Instruments left standing on a building site get driven over, so this one wears a bright band up its sides and along the handle. This piece is the left handle's share. It lies on the outer skin of a moulded handle guard and carries on from a side band that ends 50 mm above the tilting axis, about 33 mm in front of the vertical axis. From there it must follow the handle's lower edge up and back, and round the rear end to 51 mm from the instrument's middle. A guard screw in a 6.4 mm well, 27.3 mm in front of the vertical axis and 87 mm above the tilting axis, has to stay reachable. Hands, gloves and sun wear on it. 2,500 a year.

Paint or tape would wear off where gloves rub, so the colour goes right through a separate ASA moulding, bonded to the guard.

The band is about 6 mm wide. It climbs diagonally under the screw well, which it clears by some 2.9 mm, and then runs level to the rear. The guard can be taken off with the trim in place.

Its inner face follows the guard's skin with 0.03 mm for adhesive, and its outer face stands 1.15 mm proud. That makes a strip 1.1 mm thick.

Along the arm it covers only the outer face. Behind that it wraps round the handle's rear end, and this hook stops the strip from sliding forward while the glue sets. Nothing on the guard stops it from slipping down or back, so a gluing fixture has to hold it there. The long edges have 0.6 degrees of draft toward the outside, so the piece leaves the mould sideways.

CAD program (CadQuery, mm):

```python
"""Left handle trim. x and y are 0 on the vertical axis, and the front is -y. z is 0 on the floor under the instrument, so the tilting axis lies at z = 238. The piece is drawn on +x and mirrored to -x."""

import math
import cadquery as cq

GASKET_GAP = 0.8


def outline(corners, plane, height, inset=0.0, least=0.3):
    """A closed wire through corners (u, v, radius), counter-clockwise, at a height above the plane. inset moves all sides inward, or each side by its own amount."""
    count = len(corners)
    insets = inset if isinstance(inset, (list, tuple)) else [inset] * count
    points = [cq.Vector(c[0], c[1]) for c in corners]
    ways = [(points[(k + 1) % count] - points[k]).normalized() for k in range(count)]
    bends = []
    for k, corner in enumerate(corners):
        a, b, before, after = ways[k - 1], ways[k], insets[k - 1], insets[k]
        sine = a.cross(b).z
        point = points[k] + (b * before - a * after) * (1 / sine)
        radius = max(corner[2] - math.copysign(1, sine) * (before + after) / 2, min(least, corner[2])) if len(corner) > 2 else 0
        half = abs(math.atan2(sine, a.dot(b))) / 2
        reach = radius * math.tan(half)
        crest = point + (b - a).normalized() * (radius / math.cos(half) - radius) if radius else None
        bends.append((point - a * reach, crest, point + b * reach))
    edges = []
    for k, (start, crest, end) in enumerate(bends):
        if crest is not None:
            edges.append(cq.Edge.makeThreePointArc(start, crest, end))
        edges.append(cq.Edge.makeLine(end, bends[(k + 1) % count][0]))
    place = cq.Workplane(plane).workplane(offset=height).plane.location
    return cq.Wire.assembleEdges(edges).moved(place)


def side_face(a, b):
    if a.geomType() == "LINE":
        points = [a.startPoint(), a.endPoint(), b.endPoint(), b.startPoint()]
        return cq.Face.makeFromWires(cq.Wire.makePolygon(points, close=True))
    return cq.Face.makeRuledSurface(a, b)


def lofted(corners, levels, plane, least=0.3):
    """A solid through one outline at several levels (height above the plane, inset)."""
    wires = [outline(corners, plane, height, inset, least) for height, inset in levels]
    sides = [side_face(a, b) for low, high in zip(wires, wires[1:]) for a, b in zip(low.Edges(), high.Edges())]
    ends = [cq.Face.makeFromWires(wires[0]), cq.Face.makeFromWires(wires[-1])]
    return cq.Workplane(obj=cq.Solid.makeSolid(cq.Shell.makeShell(ends + sides)))


def lean(length, angle):
    return abs(length) * math.tan(math.radians(angle))


def prism(corners, start, end, plane, inset=0.0):
    wire = outline(corners, plane, start, inset)
    return cq.Workplane(plane).newObject([wire]).toPending().extrude(end - start)


def softened(body, radius):
    """Rounds the edge that runs round the faces which look outward, along +x."""
    faces = [face for face in body.faces().vals() if face.normalAt().x > 0.8]
    edges = [edge for face in faces for edge in face.Edges()]
    rim = [edge for edge in edges if sum(edge.isSame(other) for other in edges) == 1]
    return body.newObject(rim).fillet(radius)


FRAME_X = 66
RIM_X, OUT_X = FRAME_X + GASKET_GAP, 96
CHEEK = [(40, 60), (76, 60), (88.4, 78, 15), (91.5, 160, 1800), (83.6, 357, 60), (74, 389), (40, 389)]  # the sides, seen from the front
GUARD_SEAM_Z = 288
CREASE = 2.7

GRIP_UNDER = 351.5
HANDLE_BACK = [(-22.5, 311, 12), (20, GRIP_UNDER, 16)]
HANDLE_FRONT = [(13, 380, 26), (-56.3, 318, 22)]
HANDLE_SIDE = [(-58.5, 280, 3), (-23, 280, 3), *HANDLE_BACK, (54, GRIP_UNDER, 3), (54, 378.7, 9), *HANDLE_FRONT]
HANDLE_LEAN = [0, 9, 2, 2, 7, 5.5, 8, 8.4]
HANDLE_PLAN = [(30, -80), (98, -80), (79.5, 47, 27), (50, 53.3), (30, 53.3)]
HANDLE_BAND = [(-35.6, GUARD_SEAM_Z + 0.1), (-29.5, GUARD_SEAM_Z + 0.1), (-29, 306.5, 10), (19.5, 353.2, 16), (70, 353.2), (70, 359.2), (17.3, 359.2, 22), (-35.2, 309, 15)]
TAIL_X = 50.8


def handle_skin(inset, start):
    levels = [(start, inset - lean(RIM_X - start, 0.7)), (RIM_X, inset), (OUT_X, [inset + v for v in HANDLE_LEAN])]
    skin = lofted(HANDLE_SIDE, levels, "YZ", least=3).intersect(prism(CHEEK, -90, 90, "XZ", inset))
    return softened(skin, CREASE).intersect(prism(HANDLE_PLAN, 270, 400, "XY", inset))


def handle_trim():
    start = TAIL_X - 1
    band = lofted(HANDLE_BAND, [(start, -0.3), (OUT_X, -0.3 + lean(OUT_X - start, 0.6))], "YZ")
    front = cq.Workplane("XY").box(39, 127, 150, centered=False).translate((40, -100, 250))
    return (
        handle_skin(-1.15, TAIL_X + 0.2)
        .intersect(band)
        .cut(handle_skin(-0.03, start))
        .cut(front)
    )


result = handle_trim().mirror("YZ")
```
